This post forms one corner of a generator's weatherproof housing, between a side opening and an end opening. Datum: the outer corner, at the skid's top.

The side opening starts 238 mm from the corner, the end opening 203 mm. Doors and panels in them are 25 mm deep and flush outside. They close on foam 16 mm wide and 6 mm thick, squeezed to 4 mm. Panels are screwed to both edges.

The end door (8.5 kg) hangs on this post, with hinges at heights of 838 and 1,176 mm. The side door's latch tongue, 1,007 mm up, bears 31 mm inside the outer face and reaches to 6 mm from the opening's edge.

The skid has M8 threads 65 and 185 mm along the side, 16 mm in, and 65 and 150 mm along the end, 25 mm in. The roof beams rest 1,270 mm up, with screws at the same spots. Snow brings 1.15 kN. 400 a year, outdoors.

One folded sheet can be corner, door frame and column at once, with no seam for rain at the corner. I take 2 mm DC01, laser-cut, folded and powder-coated. Its section of about 1,060 mm² carries the snow at 1.1 N/mm². The gauge follows from the screws: a 6.3 mm tapping screw has a pitch of 1.8 mm, so 2 mm holds one whole thread, and panels need only 5.1 mm holes.

At each opening the sheet turns in by 29 mm, which is the door's 25 mm plus 4 mm of squeezed foam. Then a 20 mm lip turns into the opening. It carries the foam in front. Its back lies 31 mm in, so the latch tongue catches 14 mm of it and no separate keeper is needed.

Tabs 35 mm deep are folded in at foot and head, for the skid's bolts and the beams' screws. They start 40 mm from the corner, clear of its bend. The end jamb has four 4.5 mm holes for the hinges.

The part in build123d (millimetres):

```python
"""Near corner post."""

from itertools import pairwise
from math import radians, sin, tan
from build123d import *

X, Y, Z = Vector(1, 0, 0), Vector(0, 1, 0), Vector(0, 0, 1)
NEAR, FAR = SIDES = (-1, 1)
BLOCK_H = 152
BEARER_H = 51
SOLE_T = 6
TANK_Z = BLOCK_H + BEARER_H + SOLE_T
TANK_H = 800
RAIL_T = 5
LENGTH, HALF = 3607, 635
PAD_T = 26
PAD_SEAT_T = 20
PAD_H = PAD_SEAT_T + PAD_T
SKID_Z = TANK_Z + TANK_H + RAIL_T + PAD_H
SKID_H = 216
SILL = SKID_Z + SKID_H
SHEET = 2
WALL_H = 1270
CORNER_R = 12
EAVES = SILL + WALL_H
BAY_X, MID_X, DOORS_X, FRONT_X, END_HALF = 238, 1081, 1291, 3160, 432
BAY_W, DOORS_W, END_W = MID_X - BAY_X, FRONT_X - DOORS_X, 2 * END_HALF
JAMB = 29
LIP = 20
TAB = 35
SCREW_IN = 14
TAB_SCREW_IN = 16
POST_SCREW_XS, POST_SCREW_YS, END_SCREW_X = (65, 185, 1130, 1242, 3210, 3545), (485, 570), 25
TAB_FROM_CORNER = 40
TAB_FROM_JAMB = 25
KEEPER_SCREW_X = 35
GRILLE_SCREW_Y = HALF - 45
GRILLE_SCREW_PITCH = 570
DOOR_GAP = 4
HINGE_GAP = 5
HINGE_OUT = 2
PIN_SCREW_Z = 30
LOW_H, SMALL_DOOR_Z = 421, 748
SMALL_DOOR_H = WALL_H - DOOR_GAP - SMALL_DOOR_Z
BAR_Z, BAR_H, BAR_PITCH, LOW_BARS, TALL_BARS = 38, 40, 76.5, 5, 16
SLOT_L = 812
SLOT_EDGE = 28
LATCH_IN = 88
TALL_LATCH_X = 946
TALL_LATCH_ZS = (134, 1180)
SMALL_HINGE_ZS = (SMALL_DOOR_Z + 90, SMALL_DOOR_Z + SMALL_DOOR_H - 90)
TALL_HINGE_ZS = tuple(BAR_Z + BAR_H / 2 + BAR_PITCH * n for n in (1, 8, 14))
HOLDER_X = 3225
HOLDER_Z = 1112
KEEPER_T = 3
HOLE = {3: 3.4, 4: 4.5, 5: 5.5, 6: 6.6, 10: 11, 12: 13.5, 16: 18, 20: 22}  # ISO 273, medium, but for M16, which has 18 instead of 17.5
CLEAR = 9
TAP_CLEAR = 7.5
PILOT = 5.1


def facing(point, way):
    """A place whose z axis points along way."""
    return Plane(origin=point, z_dir=way).location


def within(seats, places):
    """Each place, in each of the seats."""
    return [seat * place for seat in seats for place in places]


def outline(*corners):
    """A closed sketch through (u, v) or (u, v, corner radius)."""
    points, runs = [Vector(*c[:2]) for c in corners], []
    for n, (corner, point) in enumerate(zip(corners, points)):
        back, on = (points[n - 1] - point).normalized(), (points[(n + 1) % len(points)] - point).normalized()
        if len(corner) == 2:
            runs.append([point])
            continue
        half, r = radians(back.get_angle(on)) / 2, corner[2]
        runs.append([point + back * (r / tan(half)), point + (back + on).normalized() * (r / sin(half) - r), point + on * (r / tan(half))])
    edges = []
    for run, following in zip(runs, runs[1:] + runs[:1]):
        edges += [Edge.make_three_point_arc(*run)] if len(run) == 3 else []
        edges.append(Edge.make_line(run[-1], following[0]))
    return Face(Wire(edges))


def oblong(u0, u1, v0, v1, *radius):
    return outline((u0, v0, *radius), (u1, v0, *radius), (u1, v1, *radius), (u0, v1, *radius))


def folded(points, t, radii=None):
    """The section of a folded sheet. The points run along one face, with the metal on their left; radii are inside."""
    points = [Vector(*p) for p in points]
    radii = radii if isinstance(radii, list) else [radii or t] * (len(points) - 2)
    lefts = [Z.cross((b - a).normalized()) for a, b in pairwise(points)]
    face, back = [(points[0],)], [(points[0] + lefts[0] * t,)]
    for point, (a, b), r in zip(points[1:], pairwise(lefts), radii):
        outside = a.cross(b).Z > 0
        face.append((point, r + t if outside else r))
        back.append((point + (a + b) * (t / (1 + a.dot(b))), r if outside else r + t))
    ends = [(points[-1],), (points[-1] + lefts[-1] * t,)]
    return outline(*[(p.X, p.Y, *r) for p, *r in face + ends + back[::-1]])


def along(axis, sketch, start, end, mode=Mode.ADD):
    """Extrudes sketches from start to end. Their u, v are y, z along X; x, z along Y; x, y along Z."""
    plane = Plane.YZ if axis is X else Plane.XZ if axis is Y else Plane.XY
    faces = [Pos(axis * min(start, end)) * (plane * face) for face in (sketch if isinstance(sketch, list) else [sketch])]
    extrude(faces, amount=abs(end - start), dir=axis, mode=mode)


def drill(screws, d, depth, seat=Location()):
    """Holes under the heads of screws, for a piece that stands at seat."""
    with Locations([seat.inverse() * screw for screw in screws]):
        Cylinder(d / 2, depth, align=(Align.CENTER, Align.CENTER, Align.MAX), mode=Mode.SUBTRACT)


ABOUT = {NEAR: Rot(0, 0, 0), FAR: Rot(0, 0, 180)}
BAYS = {"near": (Pos(BAY_X, -HALF, SILL), BAY_W), "far": (Pos(MID_X, HALF, SILL) * ABOUT[FAR], BAY_W),
        "control": (Pos(0, END_HALF, SILL) * Rot(0, 0, -90), END_W)}
DOORWAYS = {"near": Pos(DOORS_X, -HALF, SILL), "far": Pos(FRONT_X, HALF, SILL) * ABOUT[FAR]}
SMALL_LATCH = Pos(LATCH_IN, 0, SMALL_DOOR_Z + SMALL_DOOR_H / 2) * Rot(0, -90, 0)
TALL_LATCHES = [Pos(TALL_LATCH_X, 0, z) * Rot(0, turn, 0) for z, turn in zip(TALL_LATCH_ZS, (180, 0))]
PIN_SCREWS = [facing((-HINGE_GAP / 2 - SHEET, HINGE_OUT + SCREW_IN, s * PIN_SCREW_Z), -X) for s in SIDES]
LEFT_HINGES = [Pos(HINGE_GAP / 2, -HINGE_OUT, z) for z in TALL_HINGE_ZS]


def right_hinges(width, heights):
    return [Pos(width - HINGE_GAP / 2, -HINGE_OUT, z) * Rot(0, 180, 0) for z in heights]


def blade_row(middle, count):
    return [Pos(middle, SHEET, BAR_Z + BAR_PITCH * n) for n in range(count)]


DOORS = {}  # name: its hinges, latches and louvre blades
for name, seat in DOORWAYS.items():
    DOORS[f"{name} latch door"] = [within([seat], p) for p in (LEFT_HINGES, TALL_LATCHES, blade_row(SLOT_EDGE + SLOT_L / 2, TALL_BARS))]
for name, seat in DOORWAYS.items():
    DOORS[f"{name} lap door"] = [within([seat], p) for p in (right_hinges(DOORS_W, TALL_HINGE_ZS), [], blade_row(DOORS_W - SLOT_EDGE - SLOT_L / 2, TALL_BARS))]
for name, (seat, width) in BAYS.items():
    DOORS[f"{name} small door"] = [within([seat], p) for p in (right_hinges(width, SMALL_HINGE_ZS), [SMALL_LATCH], [])]
HINGES, LATCHES, DOOR_BLADES = ([place for door in DOORS.values() for place in door[k]] for k in range(3))
JAMB_SCREWS = within(HINGES, PIN_SCREWS)
KEEPERS = [seat * Pos(TALL_LATCH_X, 0, z) * Rot(0, turn, 0) for z, turn in ((0, 0), (WALL_H, 180)) for seat in DOORWAYS.values()]
KEEPER_SCREWS = [Pos(s * KEEPER_SCREW_X, TAB_SCREW_IN, KEEPER_T) for s in SIDES]
HOLDERS = [facing((HOLDER_X, s * HALF, SILL + HOLDER_Z), Y * s) for s in SIDES]
HOLDER_SCREWS = within(HOLDERS, [facing((0, 0, -SHEET), -Z)])


def edge_screws(width, heights):
    return [facing((x, SCREW_IN, z), X * way) for x, way in ((SHEET, 1), (width - SHEET, -1)) for z in heights]


LOUVRE_SCREW_ZS = tuple(BAR_Z + BAR_H / 2 + BAR_PITCH * n for n in (0, LOW_BARS - 1))
PLAIN_SCREW_ZS = (LOW_H + 50, SMALL_DOOR_Z - DOOR_GAP - 50)
PANEL_SCREWS = [seat * screw for name, (seat, width) in BAYS.items()
                for screw in edge_screws(width, LOUVRE_SCREW_ZS + (PLAIN_SCREW_ZS if name != "near" else ()))]
POST_SPOTS = [(x, s * (HALF - TAB_SCREW_IN)) for s in SIDES for x in POST_SCREW_XS] + [(END_SCREW_X, s * y) for s in SIDES for y in POST_SCREW_YS]
SILL_BOLTS = [Pos(x, y, SILL + SHEET) for x, y in POST_SPOTS] + within(KEEPERS[:2], KEEPER_SCREWS)
EAVES_SCREWS = [facing((x, y, EAVES - SHEET), -Z) for x, y in POST_SPOTS] + within(KEEPERS[2:], KEEPER_SCREWS)
GRILLE = Pos(LENGTH, 0, SILL + WALL_H / 2)
GRILLE_SCREWS = [GRILLE * facing((SHEET, s * GRILLE_SCREW_Y, GRILLE_SCREW_PITCH * n), X) for s in SIDES for n in (-1, 0, 1)]


def post_tabs(axis, start, end):
    """Tabs folded in at the foot and the head of a post, with reliefs beside them."""
    reliefs = [oblong(0, SHEET, z, z + 5) for z in (0, WALL_H - 5)]
    along(axis, reliefs, start - SHEET, end + SHEET, Mode.SUBTRACT)
    along(axis, folded([(TAB, WALL_H), (0, WALL_H), (0, 0), (TAB, 0)], SHEET), start, end)


def post_holes(seat):
    drill(SILL_BOLTS, CLEAR, SHEET, seat)
    drill(EAVES_SCREWS, TAP_CLEAR, SHEET, seat)
    drill(JAMB_SCREWS, HOLE[4], SHEET, seat)
    drill(HOLDER_SCREWS, HOLE[5], SHEET, seat)
    drill(PANEL_SCREWS + GRILLE_SCREWS, PILOT, 2 * SHEET, seat)


side = NEAR

end = HALF - END_HALF
with BuildPart() as post:
    section = folded([(JAMB, end + LIP), (JAMB, end), (0, end), (0, 0), (BAY_X, 0), (BAY_X, JAMB), (BAY_X + LIP, JAMB)],
                     SHEET, [SHEET, SHEET, CORNER_R, SHEET, SHEET])
    along(Z, section, 0, WALL_H)
    post_tabs(X, TAB_FROM_CORNER, BAY_X - TAB_FROM_JAMB)
    post_tabs(Y, TAB_FROM_CORNER, end - TAB_FROM_JAMB)
    if side == FAR:
        mirror(about=Plane.XZ, mode=Mode.REPLACE)
    post_holes(Pos(0, side * HALF, SILL))

result = post.part
```
